- Carries the type, ratings and wiring colours of a small electric motor, to be read by the person who connects it.
- Sits on one flat side of the motor's painted steel body. The free flat is 33.5 mm along the motor and 33 across, and the label must not lap over its edges.
- The surface gets warm when the motor holds a load all day, and is wiped with oily rags.
- Must stay on for the motor's life, with no holes in the body.

Paper would soak up oil, and a riveted plate needs holes. A self-adhesive polyester film, 0.1 mm thick, does neither, and it stands the heat of a motor's case.

It measures 26.5 along the motor and 31 across. That uses most of the flat for print, yet leaves 1 mm free at each side and 7 mm in all along the length, so a label stuck on slightly askew still doesn't lap over an edge.

The corners are rounded at 2 mm, because a sharp corner is the first to lift under a rag. A steel-rule die cuts the outline from the roll, a cheap tool for so plain a shape.

CAD program (FreeCAD, mm):

```python
"""Label."""

import FreeCAD as App
import Part
from FreeCAD import Vector

LABEL_L = 26.5
LABEL_W = 31
LABEL_T = 0.1
LABEL_R = 2

label = Part.makeBox(LABEL_L, LABEL_W, LABEL_T, Vector(-LABEL_L / 2, -LABEL_W / 2, 0))
corners = [e for e in label.Edges if e.BoundBox.ZLength > LABEL_T / 2]
label = label.makeFillet(LABEL_R, corners)

result = label
Part.show(result)
```
